- The part seals the front end of a worm shaft's bore and holds the front bearing there.
- All depths are from the gear case's front face, which has a 40 mm bore.
- 7 mm in: the outer ring of a taper roller bearing, 40 mm across, with a 0.5 mm shim on it. Its cage turns inside a 34 mm circle.
- 7.5 mm in: the end of the turning shaft.
- Four M5 threads in the face, on a 52 mm circle.
- An M8 x 10 plug with a 1 mm sealing ring goes in on the axis.
- Thrust toward the part: about 1 kN, estimated; the drive's own thrust goes the other way.
- Oil inside, rain and chips outside; O-ring 37 x 2.
- Needed: 200 a year.

Depths decide this cap: it must press on the bearing and stay clear of the shaft. The thrust is light, 250 N or about 18 MPa on each M5 screw, so C45, turned and blackened, takes it easily.

The 6.5 mm spigot reaches the shim and presses the bearing's outer ring with its rim. A recess 34 mm wide and 3 mm deep keeps the steel off the cage. The spigot is 0.1 mm smaller than the bore, and the O-ring seals in a groove with a 37 mm floor.

The flange is 65 mm across and 9 mm thick, with the screw heads sunk. On the axis 12.5 mm of metal remains for the M8 thread. The plug enters it by 9 mm, so its tip stays inside the cap and cannot touch the shaft.

CAD program (FreeCAD, mm):

```python
"""Nose cap."""

import math
import FreeCAD as App
import Part
from FreeCAD import Vector

EDGE = 0.5  # chamfer on turned edges
CLEARANCE = {5: 5.5, 6: 6.6, 8: 9, 10: 11}
COUNTERBORE = {5: 9.5, 6: 11}
RING_GROOVE = 2.65
RING_DEPTH = 1.5
SPIGOT_PLAY = 0.1
NOSE_BORE = 40
CAP_T = 7.5
CAP_SPIGOT = 6.5
CAP_SCREW = 5
CAP_SINK = 5.2
CAP_ANGLES = (45, 135, 225, 315)
NOSE_CAP_D, NOSE_CAP_T, NOSE_PCD, NOSE_RECESS_D, NOSE_RECESS, NOSE_PLUG = 65, 9, 52, 34, 3, 8


def polar(r, angle, centre=(0, 0)):
    return (centre[0] + r * math.cos(math.radians(angle)), centre[1] + r * math.sin(math.radians(angle)))


def section(outside, inside):
    """The half section of a turned piece, between its two contours."""
    points = [Vector(r, 0, z) for r, z in [*outside, *reversed(inside)]]
    return Part.Face(Part.makePolygon([*points, points[0]]))


def ring_groove(d, middle):
    base = Vector(0, 0, middle - RING_GROOVE / 2)
    groove = Part.makeCylinder(d / 2 + 1, RING_GROOVE, base)
    return groove.cut(Part.makeCylinder(d / 2 - RING_DEPTH, RING_GROOVE, base))


def cap_outside(bore, flange, thickness=CAP_T):
    spigot_r, flange_r = (bore - SPIGOT_PLAY) / 2, flange / 2
    return [
        (spigot_r - EDGE, -CAP_SPIGOT),
        (spigot_r, EDGE - CAP_SPIGOT),
        (spigot_r, 0),
        (flange_r - EDGE, 0),
        (flange_r, EDGE),
        (flange_r, thickness - 1),
        (flange_r - 1, thickness),
    ]


def cap_recess(d, depth):
    return [(d / 2 + 0.3, -CAP_SPIGOT), (d / 2, 0.3 - CAP_SPIGOT), (d / 2, depth - CAP_SPIGOT), (0, depth - CAP_SPIGOT)]


CAP_GROOVE_AT = -3.2


def cap(contours, bore, pcd, angles, thickness=CAP_T):
    outside, inside = contours
    profile = section(outside, [*inside, (0, thickness)])
    body = profile.revolve(Vector(0, 0, 0), Vector(0, 0, 1), 360)
    cuts = [ring_groove(bore, CAP_GROOVE_AT)]
    sink = thickness - CAP_T + CAP_SINK
    for a in angles:
        x, y = polar(pcd / 2, -a)
        hole = Part.makeCylinder(CLEARANCE[CAP_SCREW] / 2, thickness + 2, Vector(x, y, -1))
        counterbore = Part.makeCylinder(COUNTERBORE[CAP_SCREW] / 2, sink + 1, Vector(x, y, thickness - sink))
        cuts.append(hole.fuse(counterbore))
    return body.cut(cuts)


NOSE_CAP = (cap_outside(NOSE_BORE, NOSE_CAP_D, NOSE_CAP_T), cap_recess(NOSE_RECESS_D, NOSE_RECESS))

body = cap(NOSE_CAP, NOSE_BORE, NOSE_PCD, CAP_ANGLES, NOSE_CAP_T)
plug_hole = Part.makeCylinder(NOSE_PLUG / 2, CAP_SPIGOT + NOSE_CAP_T + 2, Vector(0, 0, -CAP_SPIGOT - 1))

result = body.cut(plug_hole).removeSplitter()
Part.show(result)
```
